- Two of these clamp the sliding blade seat of a hand plane to its body: 40,000 a year.
- Datum: top of a plain M6 washer, 12 mm across with a 6.4 mm hole.
- Under it come 1.6 mm of washer and 6 mm of iron with a slot 6 mm wide. Then follows a hole in the iron body, tapped 7/32-20 (5.56 mm, pitch 1.27) and 10.5 mm deep.
- The blade passes overhead at 45°. Its underside is as low as 9.6 mm above the datum on the screw's axis, and drops 1 mm for every mm forward.
- The pair must hold 300 N of sideways push by friction alone (coefficient 0.15).
- Users slacken it with a screwdriver, blade removed, to change the mouth.

Friction sets the tension: 300 / (2 x 0.15) = 1,000 N in each screw. The thread's root has 12.6 mm², so that is 80 MPa, easy for cold-heading steel. The screw is headed and slotted cold, its thread is rolled, and it is zinc plated.

The shank is 16 mm long. Washer and seat take 7.6 mm, which leaves 8.4 mm, or 6.6 turns, in the body, and 2.1 mm to the bottom of the hole.

The blade limits the head. At the front rim of a 10 mm head its underside is only 4.6 mm above the washer. The head is 3.5 mm high with a 0.4 mm crown, so the rim stands 3.1 mm and clears by 1.5 mm. A slot 1.2 mm wide and 1.6 mm deep takes a common driver.

CAD program (FreeCAD, mm):

```python
"""Frog screw."""

import FreeCAD as App
import Part
from FreeCAD import Vector

ROD_20 = (5.56, 1.27)
FROG_SCREW_L = 16
FROG_SCREW = (ROD_20, FROG_SCREW_L, 10, 3.5, 0.4, 1.2, 1.6)
screw = FROG_SCREW

(d, _), length, head, height, crown, slot, depth = screw
crown_r = ((head / 2) ** 2 + crown**2) / (2 * crown)
crown_mid = Vector(
    head / 4, 0, height - crown_r + (crown_r**2 - (head / 4) ** 2) ** 0.5
)

outline = Part.makePolygon(
    [
        Vector(0, 0, height),
        Vector(0, 0, -length),
        Vector(d / 2 - 0.5, 0, -length),
        Vector(d / 2, 0, 0.5 - length),
        Vector(d / 2, 0, 0),
        Vector(head / 2, 0, 0),
        Vector(head / 2, 0, height - crown),
    ]
)
crown_arc = Part.Arc(
    Vector(head / 2, 0, height - crown), crown_mid, Vector(0, 0, height)
).toShape()
profile = Part.Face(Part.Wire(outline.Edges + [crown_arc]))
body = profile.revolve(Vector(0, 0, 0), Vector(0, 0, 1), 360)

slot_box = Part.makeBox(
    2 * head, slot, 2 * depth, Vector(-head, -slot / 2, height - depth)
)

result = body.cut(slot_box)
Part.show(result)
```
